We need the housing that holds a robot's shoulder actuator off the side of its turret. Heights are from its seat on the turret.

- Turret: seat 272 across; 150 mm bore, in which you centre the housing and press on a bearing spacer 8 mm below the seat; eight M20 threads on a 200 circle, 36 deep, from 22.5 deg.
- Actuator: its face lies at 118 and is 350 across, with a boss 161.9 × 12 and twelve M20 bolts on a 312 circle, from 0 deg.
- Inside turns a coupling sleeve, 124 across, with a head of 150 from 15 to 79. It is fitted from the actuator's side after the housing is on.
- Two clamp screws in the sleeve, 60 off the axis toward 260 deg at heights 40 and 64, are tightened from outside, from 350 deg.

The actuator weighs about 200 kg and reacts 22.4 kN m, reversing. 250 a year.

A short, thick drum with a hollow is a natural sand casting. Cast iron is stiff and damps well, and 250 a year pays for pattern and core box.

The sleeve goes in after the housing is on, so the 156 mm room is open all the way to the actuator's end; its head clears the wall by 3 mm. Only a floor 20 mm thick closes in below, round a 130 mm way for the sleeve's body.

The neck is 270 across, which leaves walls of about 57 mm. The turret screws run down inside them, with heads sunk 38. Above the neck the body widens, so the threads for the actuator's bolts are 46 mm long and run right through.

A spigot of 149.94 × 8 centres the housing and holds the spacer. Three 16 mm dowels, reamed together with the turret, stop it creeping when the torque reverses. Two 16 mm holes through the neck let a long key reach the clamp screws. A 404 mm rim has holes for slings.

CAD program (FreeCAD, mm):

```python
"""Drum housing."""

import math

import FreeCAD as App
import Part
from FreeCAD import Vector

PILOT = 0.06
LEAD = 1
DRAFT = 1
MAIN_WIDTH = 152
MAIN_COVER_D, MAIN_COVER_THICK, MAIN_COVER_BOLTS, MAIN_COVER_BOLT, MAIN_COVER_BOLT_CIRCLE, MAIN_COVER_LIP_AT = 350, 60, 12, 20, 312, 72
MAIN_PILOT = 162
DRIVE_SPLINE_LONG, DRIVE_SPLINE_NECK = 58, 22
MAIN_FACE = MAIN_WIDTH / 2 + MAIN_COVER_THICK
MAIN_PROUD = MAIN_COVER_LIP_AT - MAIN_COVER_THICK
MAIN_RECESS, MAIN_JOURNAL_END = MAIN_PROUD + 0.5, MAIN_FACE + MAIN_PROUD + 5
MAIN_DRIVE_END = MAIN_JOURNAL_END + DRIVE_SPLINE_NECK + DRIVE_SPLINE_LONG
SHAFT_GAP = 0.4
SLEEVE_WAY = 130
SLEEVE_HEAD = 150
SLEEVE_PINCH_X, SLEEVE_PINCH_Z = 60, (19, 43)
KEY_HOLE = 16
DRUM_SLEEVE_TURN = 260
CHEEK_THICK = 110
CHEEK_INSIDE = 120
CHEEK_OUTSIDE = CHEEK_INSIDE + CHEEK_THICK
CHEEK_RECESS = 2
CHEEK_CIRCLE = 200
CHEEK_BORE = 150
CHEEK_SCREW_CLEAR, CHEEK_SCREW_COUNTERBORE, CHEEK_SCREW_SUNK = 22, 33, 38
NECK_D, NECK_LONG, FLANGE_D, FLANGE_THICK, HOUSING_LONG, FLANGE_CIRCLE, SPIGOT = 270, 72, 404, 18, 118, 378, 8
HOUSING_ROOM, HOUSING_FLOOR = SLEEVE_HEAD + 6, 12
DRUM_AT = CHEEK_OUTSIDE - CHEEK_RECESS + HOUSING_LONG + MAIN_FACE


def tan(degrees):
    return math.tan(math.radians(degrees))


def polar(radius, degrees):
    return radius * math.cos(math.radians(degrees)), radius * math.sin(math.radians(degrees))


def bolt_circle(d, count, start=0):
    return [polar(d / 2, start + 360 * k / count) for k in range(count)]


def key_holes(turn, level, outside, inside):
    """Holes through a round wall, in line with the screws of a sleeve that stands at that turn and level."""
    mouth = math.ceil(math.sqrt((outside / 2) ** 2 - (SLEEVE_PINCH_X - KEY_HOLE / 2) ** 2))
    end = math.ceil(math.sqrt((inside / 2) ** 2 - (SLEEVE_PINCH_X + KEY_HOLE / 2) ** 2))
    depth = mouth - end + 2
    holes = []
    for z in SLEEVE_PINCH_Z:
        hole = Part.makeCylinder(KEY_HOLE / 2, depth + 1.5, Vector(SLEEVE_PINCH_X, mouth + 1, level + z), Vector(0, -1, 0))
        hole.rotate(Vector(0, 0, 0), Vector(0, 0, 1), turn)
        holes.append(hole)
    return holes


def drilled(points, level, d, depth):
    """Through holes, down from a face at that level."""
    return [Part.makeCylinder(d / 2, depth + 1.5, Vector(x, y, level - depth - 0.5)) for x, y in points]


def section(*corners):
    """The half section of a round piece, from (diameter, z) or (diameter, z, radius)."""
    points = [Vector(c[0] / 2, 0, c[1]) for c in corners]
    starts, ends, arcs = [], [], []
    for k, corner in enumerate(corners):
        p = points[k]
        if len(corner) < 3:
            starts.append(p)
            ends.append(p)
            arcs.append(None)
            continue
        radius = corner[2]
        back = (points[k - 1] - p).normalize()
        ahead = (points[(k + 1) % len(points)] - p).normalize()
        half = back.getAngle(ahead) / 2
        start = p + back * (radius / math.tan(half))
        end = p + ahead * (radius / math.tan(half))
        middle = p + (back + ahead).normalize() * (radius / math.sin(half) - radius)
        starts.append(start)
        ends.append(end)
        arcs.append(Part.Arc(start, middle, end).toShape())
    edges = []
    for k, arc in enumerate(arcs):
        if arc:
            edges.append(arc)
        edges.append(Part.LineSegment(ends[k], starts[(k + 1) % len(starts)]).toShape())
    return Part.Face(Part.Wire(edges))


CHEEK_SEAT = CHEEK_THICK - CHEEK_RECESS
HOUSING_SCREWS_AT, HOUSING_DOWELS_AT = bolt_circle(CHEEK_CIRCLE, 8, 22.5), bolt_circle(CHEEK_CIRCLE, 8)[4:7]
DRUM_SLEEVE_AT = DRUM_AT - MAIN_DRIVE_END - SHAFT_GAP / 2
HOUSING_PARTING = NECK_LONG + FLANGE_THICK / 2

# From its seat on the turret at z = 0 to the actuator's face
lean, top, rim = 2 * tan(DRAFT), HOUSING_LONG, NECK_LONG + FLANGE_THICK
spigot_d = CHEEK_BORE - PILOT
housing = section(
    (SLEEVE_WAY, -SPIGOT),
    (spigot_d - 2 * LEAD, -SPIGOT),
    (spigot_d, LEAD - SPIGOT),
    (spigot_d, 0),
    (NECK_D - lean * NECK_LONG, 0),
    (NECK_D, NECK_LONG, 5),
    (FLANGE_D - 0.4, NECK_LONG, 2),
    (FLANGE_D, HOUSING_PARTING),
    (FLANGE_D - 0.4, rim, 2),
    (MAIN_COVER_D, rim, 3),
    (MAIN_COVER_D - lean * (top - rim), top),
    (MAIN_PILOT + 2 * LEAD, top),
    (MAIN_PILOT, top - LEAD),
    (MAIN_PILOT, top - MAIN_RECESS),
    # The sleeve's head turns in it.
    (HOUSING_ROOM, top - MAIN_RECESS),
    (HOUSING_ROOM, HOUSING_FLOOR, 4),
    (SLEEVE_WAY, HOUSING_FLOOR),
).revolve(Vector(0, 0, 0), Vector(0, 0, 1), 360)

# cheek screws
housing = housing.cut(drilled(HOUSING_SCREWS_AT, HOUSING_LONG, CHEEK_SCREW_CLEAR, HOUSING_LONG))
housing = housing.cut([Part.makeCylinder(CHEEK_SCREW_COUNTERBORE / 2, CHEEK_SCREW_SUNK + 1, Vector(x, y, HOUSING_LONG - CHEEK_SCREW_SUNK))
                       for x, y in HOUSING_SCREWS_AT])
# actuator bolts
housing = housing.cut(drilled(bolt_circle(MAIN_COVER_BOLT_CIRCLE, MAIN_COVER_BOLTS), HOUSING_LONG, MAIN_COVER_BOLT, HOUSING_LONG - NECK_LONG))
# cheek dowels
housing = housing.cut(drilled(HOUSING_DOWELS_AT, HOUSING_LONG, 16, HOUSING_LONG))
# key holes
housing = housing.cut(key_holes(DRUM_SLEEVE_TURN, DRUM_SLEEVE_AT - CHEEK_INSIDE - CHEEK_SEAT, NECK_D, HOUSING_ROOM))
# sling holes
housing = housing.cut(drilled(bolt_circle(FLANGE_CIRCLE, 8), rim, 14, FLANGE_THICK))

result = housing
Part.show(result)
```
